A leg brace ends in an open-toed shoe, built on a metal foot plate and a foam midsole. Design the outer half of its upper. The datum is the sole's top, under the ankle axis.

- The last is 336 mm long at the sole, from 53 mm behind the datum to 283 mm ahead, and about 97 mm across at the forefoot. Beside the ankle axis, 76 mm up, it is about 70 mm across.
- The ankle joint's nearest metal is 39.5 mm from the shoe's middle, 76 mm up. The face of its body is 40.5 mm from the middle, and below the axis it is round, with a radius of 19.5 mm.
- The joint stands on a stirrup, whose arm rises close beside the shoe. The arm's inner face is 45 mm from the middle; at the sole it runs from 6 mm behind the datum to 22 mm ahead.
- The midsole has a bed 2 mm deep for whatever passes under the foot. An insole is glued on top.
- The inner half meets this one on the centre line. A stiff foot must go in from above and the front.
- Three straps cross the instep and close on this half by sewn-on tape.
- 100 a year.

The metal at the ankle leaves just over 3 mm beside the last, at the lower front edge of the joint's body, and the bed under the foot is 2 mm deep. So I choose 2 mm leather, which fills the bed and clears the joint by about 1.2 mm.

The stirrup is closer still. At the arm's front edge a plain last is 44 mm from the middle at the sole, so the leather reaches 46 mm and runs 1 mm into the arm. So I take the last in by 1.5 mm a side there, and fair it into forefoot and heel; that leaves 0.5 mm. I ask the designers of the inner half and the insole to take in the same 1.5 mm a side.

It is lasted over one side of the form and right under the sole to the centre line. Glued there between foot plate, midsole and insole, it has a wide bond; a narrow edge glued round the outside would peel each time a strap is pulled.

The two halves are sewn up the heel and along the sole, and stay open down the instep to let a stiff foot in. The leather is trimmed 168 mm ahead of the ankle, which leaves the toes free, and 116 mm up, above the ankle axis. The side is left plain for the tapes.

CAD program (build123d, mm):

```python
"""Outer quarter."""

import functools
import math
from build123d import *

LEATHER_T = 2
LAST = [(-16, -325, 54, 53, 45, 3.7), (2, -283, 53, 51, 44, 3.6), (20, -228, 52, 48, 42.5, 3.2), (38, -175, 50, 43, 41, 2.85), (56, -132, 47, 39, 38.5, 2.6),
        (74, -103, 44, 36, 36, 2.45), (92, -81, 41.5, 34, 34, 2.35), (110, -64, 39.5, 32, 32.5, 2.25), (128, -52, 38, 31, 31.5, 2.2)]
TOE_OPENING = -168
COLLAR = 116
STRAP_RAMP = (4, 28)
WAIST_X, WAIST_REACH, WAIST_TOP = -22, 60, 38  # front edge of the stirrup's arm; the last's waist there fades out so far each way, and at this height
WAIST_IN = 1.6                   # off the half width; it takes the last in by 1.5 beside the arm


def layer(z):
    return Plane.XY.offset(z)


def last_point(row, turn):
    z, toe, heel, fore, hind, n = row
    c, s = math.cos(turn), math.sin(turn)
    k = (abs(c) ** n + abs(s) ** n) ** (-1 / n)
    x = (toe + heel) / 2 + (heel - toe) / 2 * c * k
    low = min(max((WAIST_TOP - z) / (WAIST_TOP - LEATHER_T), 0), 1)
    waist = WAIST_IN * low * math.cos(min(abs(x - WAIST_X) / WAIST_REACH, 1) * math.pi / 2) ** 2
    return Vector(x, ((fore + hind) / 2 + (hind - fore) / 2 * c * k - waist) * s * k, z)


@functools.cache
def last(grown, tapes=0):
    """The shoemaker's last, with so much leather on it, and so much more on its outer side."""
    sections, count = [], 40
    for i, row in enumerate(LAST):
        below, above, points = LAST[max(i - 1, 0)], LAST[min(i + 1, len(LAST) - 1)], []
        for turn in (2 * math.pi * k / count for k in range(count)):
            out = (last_point(row, turn + 0.01) - last_point(row, turn - 0.01)).cross(Vector(0, 0, 1)).normalized()
            rise = last_point(above, turn) - last_point(below, turn)
            ramp = min(max((last_point(row, turn).Y - STRAP_RAMP[0]) / (STRAP_RAMP[1] - STRAP_RAMP[0]), 0), 1)
            points.append(last_point(row, turn) + out * (grown + tapes * math.cos(ramp * math.pi / 2) ** 2) * math.hypot(1, rise.dot(out) / rise.Z))
        sections.append(Wire([Edge.make_spline(points, periodic=True, parameters=list(range(count + 1)))]))
    return Solid.make_loft(sections)


def soled_last(grown):
    """The last down to its sole, with so much leather on it and under it."""
    with BuildPart() as part:
        add(last(grown))
        split(bisect_by=layer(LEATHER_T - grown), keep=Keep.TOP)
        if grown:
            fillet(part.faces().filter_by(GeomType.PLANE).sort_by(Axis.Z)[0].edges(), grown)
    return part.part


side = 1

with BuildPart() as part:
    with Locations((TOE_OPENING, -side * 35, -1)):
        Box(260, 70, COLLAR + 1, align=(Align.MIN, Align.CENTER, Align.MIN))
    add(soled_last(LEATHER_T), mode=Mode.INTERSECT)
    add(soled_last(0), mode=Mode.SUBTRACT)

result = part.part
```
